Two of these corner pieces carry a toy robot's deck, with its head and arms, on its torso; a third turns the corner in its jaw. That makes 150,000 a year.

Measure from the corner where the deck's underside meets the torso's rear face. One M4 screw comes down through the deck, 7 mm from the torso's face, and its tip ends 3.6 mm below the deck's underside. Another comes through the torso, 7 mm below that underside. The jaw uses the same two distances. At the deck, both nuts sit inside the corner; they are 2 mm high and 8.1 mm across corners, and must be free to go on in any position.

The pair at the deck stands 20 mm apart. Each corner may see 60 N mm trying to open or close it. Weight matters, and children touch the edges.

A folded L of 0.7 mm DC01 does this in one piece. It is pierced, trimmed, bent and parted in a progressive die, tumbled and nickel plated.

It is 10 mm wide, half the spacing of the pair. Through a 4.2 mm hole, 5.8 mm of steel remains, with a modulus of 0.47 mm³. The 60 N mm then gives about 127 N/mm², below DC01's yield of roughly 200.

The nuts just fit. With both screws 7 mm from the corner, the corners of one nut come within 2.96 mm of the far face, while the other nut ends at 0.7 + 2 = 2.7 mm. They pass 0.26 mm apart whichever way they are turned. The inside bend radius of 0.7 mm stays clear of both.

The foot has a round hole and ends 5 mm beyond it. The leg is 16 mm long and has a slot from 7 to 11 mm; the screw sits at its near end. Free ends are fully rounded.

The part in FreeCAD (millimetres):

```python
"""Angle bracket, drawn upside down from its place at the deck: z = 0 lies against the deck's underside, and +z points down.
The origin is on the deck screw's axis; the torso's rear face is at y = 7."""

import math

import FreeCAD as App
import Part
from FreeCAD import Vector

HOLE = 4.2
T = 0.7
BEND_R = 0.7
STRIP_W = 10
END = STRIP_W / 2  # last hole to the end of a strip or plate
ANGLE_HOLE, ANGLE_SLOT = 7, (7, 11)
SETBACK = BEND_R + T  # from the outer corner of a bend to where its radius ends


def perforated(root, end, start, stop):
    """A flat run of steel from its bend at y = root to its rounded free end, with a hole or a slot."""
    w, r = STRIP_W / 2, HOLE / 2
    shoulder = end - math.copysign(END, end - root)
    outline = Part.Wire([
        Part.makeLine(Vector(-w, root, 0), Vector(-w, shoulder, 0)),
        Part.Arc(Vector(-w, shoulder, 0), Vector(0, end, 0), Vector(w, shoulder, 0)).toShape(),
        Part.makeLine(Vector(w, shoulder, 0), Vector(w, root, 0)),
        Part.makeLine(Vector(w, root, 0), Vector(-w, root, 0)),
    ])
    run = Part.Face(outline).extrude(Vector(0, 0, T))
    if stop > start:
        slot = Part.Wire([
            Part.Arc(Vector(r, stop, -1), Vector(0, stop + r, -1), Vector(-r, stop, -1)).toShape(),
            Part.makeLine(Vector(-r, stop, -1), Vector(-r, start, -1)),
            Part.Arc(Vector(-r, start, -1), Vector(0, start - r, -1), Vector(r, start, -1)).toShape(),
            Part.makeLine(Vector(r, start, -1), Vector(r, stop, -1)),
        ])
        hole = Part.Face(slot).extrude(Vector(0, 0, T + 2))
    else:
        hole = Part.makeCylinder(r, T + 2, Vector(0, start, -1))
    return run.cut(hole)


# One hole at the origin, and a leg folded up at y = ANGLE_HOLE
root = ANGLE_HOLE - SETBACK
base = perforated(root, -END, 0, 0)

section = Part.Face(Part.makePolygon([
    Vector(-STRIP_W / 2, root, 0),
    Vector(STRIP_W / 2, root, 0),
    Vector(STRIP_W / 2, root, T),
    Vector(-STRIP_W / 2, root, T),
    Vector(-STRIP_W / 2, root, 0),
]))
bend = section.revolve(Vector(0, root, T + BEND_R), Vector(1, 0, 0), 90)

# The leg's length and its slot count from the outer corner
leg = perforated(SETBACK, ANGLE_SLOT[1] + END, *ANGLE_SLOT)
face = App.Placement(Vector(0, ANGLE_HOLE, 0), App.Rotation(Vector(1, 0, 0), 90))
leg = leg.transformed(face.toMatrix())

result = base.multiFuse([bend, leg]).removeSplitter()
Part.show(result)
```
